Inside a granulator's bowl, three knives on one shaft break lumps at 2915 rpm. Spacers hold them apart: one between the shaft's shoulder and the first knife, and one before each further knife. All three are equal, which makes 36 a year.

- Datum: the shoulder, 41.5 mm across.
- From there the shaft is a hexagon, 26.9 mm across flats, with its corners turned to 30 mm diameter. It drives the knives, so the spacers pass on no torque.
- The knives are 5 mm thick, with hexagonal holes of 27.1 mm across flats. They repeat every 40 mm, the first one starting 35 mm from the shoulder.
- An M20 nut at the shaft's end clamps the whole stack.
- Nothing may stick out where wet powder could collect.
- Knives and spacers come off by hand for washing at 80 °C.

Each spacer only passes on the nut's clamping force and keeps the distance, so a plain ring is enough. Its length is the pitch less one knife: 40 - 5 = 35 mm.

The hexagon already drives the knives, so the bore can be round, which is far cheaper than a hexagonal one. At 30.1 mm it has 0.05 mm of play round the shaft's turned corners. The ring slides off by hand, yet runs true enough at 2915 rpm.

The outside is 41.5 mm, the same as the shoulder, so the shaft's surface runs on without a step for powder. It also covers the knives' hexagonal holes: their corners lie on 27.1/cos 30° = 31.3 mm, so 5 mm of flat metal presses on the knife beyond them.

The rings are turned from 316 hollow bar, which leaves little to bore out, and polished, since product and hot wash water touch them.

CAD program (build123d, mm):

```python
"""Knife spacer."""

from functools import cache
from build123d import *

SEAL_LEAD = {100: (95, 7), 45: (41.5, 5)}
CHOP_SEAL = (45, 62, 8)
KNIFE_T = 5
KNIFE_PITCH = 40
KNIFE_SPACER_D = SEAL_LEAD[CHOP_SEAL[0]][0]
HEX_CORNERS = 30


def ring(outer, inner, z=0):
    with BuildSketch(Plane.XY.offset(z)) as sketch:
        Circle(outer / 2)
        Circle(inner / 2, mode=Mode.SUBTRACT)
    return sketch.sketch


@cache
def make_knife_spacer():
    with BuildPart() as spacer:
        extrude(ring(KNIFE_SPACER_D, HEX_CORNERS + 0.1), KNIFE_PITCH - KNIFE_T)
    return spacer.part


result = make_knife_spacer()
```
